Two alike are wanted, one for each belt axis of a small gantry. One carries the bridge, the other the lifting head. Datum: the beam's centreline and underside; u along, v across; mm.

- Four plastic gliders, 20 long, hang below at the corners of a 70 length. Their tops are 27 up and their outer sides at v ±24.5. M3 screws from below at u ±19, ±31, v ±20. Side load up to 150 N each.
- Belt: 9 wide, its back 24.94 up, gripped from below by a toothed bar 38 x 17.4 with M2 threads at (±13, ±6.7). Pull 72 N.
- On top, 37 up: M4 screws at u 0, ±25, v ±20; two 3 mm dowels at (-16.5, ±13); at the centre the flange of a lead screw's bearing, 10.3 x 1, with the screw's 4 mm shaft end 2.2 below it. A clip on that shaft, 7 across and 0.6 thick, lies against the bearing's underside and turns with the screw.
- Each end: M3 at v ±15.5, 30.5 up. Each side: M3 at u ±12.5, 30 up.

One plate serves both axes, so each copy has a few holes that it doesn't use. That costs less than a second drawing and set-up.

It is 6061, 70 x 54 mm and 10 mm thick between the gliders' tops and the upper face. Ten millimetres gives the M4 screws full threads and leaves metal round the M3 threads in the edges.

Two features hang from the underside. A pad, 38 x 17.4 mm, comes down 2.06 mm to the belt's back, so the toothed bar squeezes the belt against solid metal. A shoulder along each side stands against the gliders' outer faces and takes the side load, so the glider screws only clamp.

The M2 screws drop in from above into counterbores 4.5 mm deep, as the top must stay flat. The centre has a recess of 10.4 x 1.05 mm for the flange and a deeper one of 7.6 mm for the clip and the shaft's end. The dowel holes are reamed to 3.02 mm for a slip fit.

Both faces are milled, and the edges are tapped in a jig.

CAD program (build123d, mm):

```python
"""Carriage plate."""

import math
from build123d import *

UP = (0, 0, 1)
BELOW = (Align.CENTER, Align.CENTER, Align.MAX)
SIDES = (-1, 1)
THREAD_PITCH = {2: 0.4, 3: 0.5, 4: 0.7, 5: 0.8}
CLEARANCE = {2: 2.4, 3: 3.4, 4: 4.5, 5: 5.5}
COUNTERBORE = {2: 4.2, 3: 6, 4: 7.6}
DOWEL_SLIP = 3.02
BEAM_L = 480
SADDLE_U = 22
SHELF_MIDDLE = 151
FIXING_V = 9.5
FIXINGS = [(u, s * FIXING_V) for u in (SADDLE_U, SHELF_MIDDLE, BEAM_L - SADDLE_U) for s in SIDES]
BELT_PITCH = 3
PULLEY_TEETH = 16
BELT_BACK = 0.8
PITCH_R = PULLEY_TEETH * BELT_PITCH / (2 * math.pi)
PULLEY_W = 16.5
DRIVE_FEET = [(-16, -16.5), (-28, -16.5)]
DRIVE_DOWELS = [(-9, -16.5), (-35, -16.5)]
CARRIAGE_L, CARRIAGE_W, CARRIAGE_UNDER, CARRIAGE_TOP = 70, 54, 27, 37
CARRIAGE_HOLES = [(i * 25, s * 20) for i in (-1, 0, 1) for s in SIDES]
CARRIAGE_SEAT, CARRIAGE_RELIEF = (10.4, 1.05), (7.6, 4)  # for the flange of the lead screw's bearing, and for its clip
GLIDER_L = 20
GLIDER_OUT = 24.5
GLIDER_V = 20
GLIDER_HOLES = (-6, 6)
CLAMP_L = 38
CLAMP_W = 17.4
CLAMP_SCREWS, CLAMP_SCREW_SUNK = [(i * 13, s * 6.7) for i in SIDES for s in SIDES], 4.5
PAD_UNDER = PULLEY_W + PITCH_R + BELT_BACK
CAP_H = 7
CAP_HOLES = (-15.5, 15.5)
FLAG_W = 30
FLAG_HOLES = (-12.5, 12.5)
SIDE_TAP = 7.5
X_LINE = 291
Y_START = 269
SADDLE_SUNK, SADDLE_FIXINGS, SADDLE_DOWELS = ([(v, Y_START - X_LINE - u) for u, v in points] for points in (DRIVE_FEET, FIXINGS[:2], DRIVE_DOWELS))


def about(size):
    return -size / 2, size / 2


def at(point, way=UP):
    """A place at point whose z looks along way."""
    return Plane(origin=point, z_dir=way).location


def level(points, z):
    return [(x, y, z) for x, y in points]


def block(x, y, z, mode=Mode.ADD):
    with Locations((x[0], y[0], z[0])):
        Box(x[1] - x[0], y[1] - y[0], z[1] - z[0], align=(Align.MIN,) * 3, mode=mode)


def drill(points, way, d, depth):
    """Holes from points on a face that looks along way."""
    with Locations(*[at(p, way) for p in points]):
        Cylinder(d / 2, depth, align=BELOW, mode=Mode.SUBTRACT)


def tap(points, way, m, depth):
    """Blind threads, drilled two pitches deeper."""
    drill(points, way, m, depth)
    drill(points, way, m - THREAD_PITCH[m], depth + 2 * THREAD_PITCH[m])


def glider_holes(length):
    return [(i * (length - GLIDER_L) / 2 + u, s * GLIDER_V) for i in SIDES for s in SIDES for u in GLIDER_HOLES]


def shoulders(length, width, under):
    for s in SIDES:
        block(about(length), sorted((s * GLIDER_OUT, s * width / 2)), (under, CARRIAGE_UNDER))


with BuildPart() as carriage:
    block(about(CARRIAGE_L), about(CARRIAGE_W), (CARRIAGE_UNDER, CARRIAGE_TOP))
    block(about(CLAMP_L), about(CLAMP_W), (PAD_UNDER, CARRIAGE_UNDER))  # bears on the belt's back
    shoulders(CARRIAGE_L, CARRIAGE_W, PAD_UNDER)
    drill(level(CARRIAGE_HOLES, CARRIAGE_TOP), UP, 4, CARRIAGE_TOP)
    drill(level(SADDLE_DOWELS, CARRIAGE_TOP), UP, DOWEL_SLIP, CARRIAGE_TOP)
    drill(level(glider_holes(CARRIAGE_L), CARRIAGE_TOP), UP, 3, CARRIAGE_TOP)
    drill(level(CLAMP_SCREWS, CARRIAGE_TOP), UP, CLEARANCE[2], CARRIAGE_TOP)
    drill(level(CLAMP_SCREWS, CARRIAGE_TOP), UP, COUNTERBORE[2], CLAMP_SCREW_SUNK)
    for recess in CARRIAGE_SEAT, CARRIAGE_RELIEF:
        drill([(0, 0, CARRIAGE_TOP)], UP, *recess)
    for s in SIDES:
        tap([(s * CARRIAGE_L / 2, v, CARRIAGE_UNDER + CAP_H / 2) for v in CAP_HOLES], (s, 0, 0), 3, SIDE_TAP)
        tap([(u, s * CARRIAGE_W / 2, FLAG_W) for u in FLAG_HOLES], (0, s, 0), 3, SIDE_TAP)

result = carriage.part
```
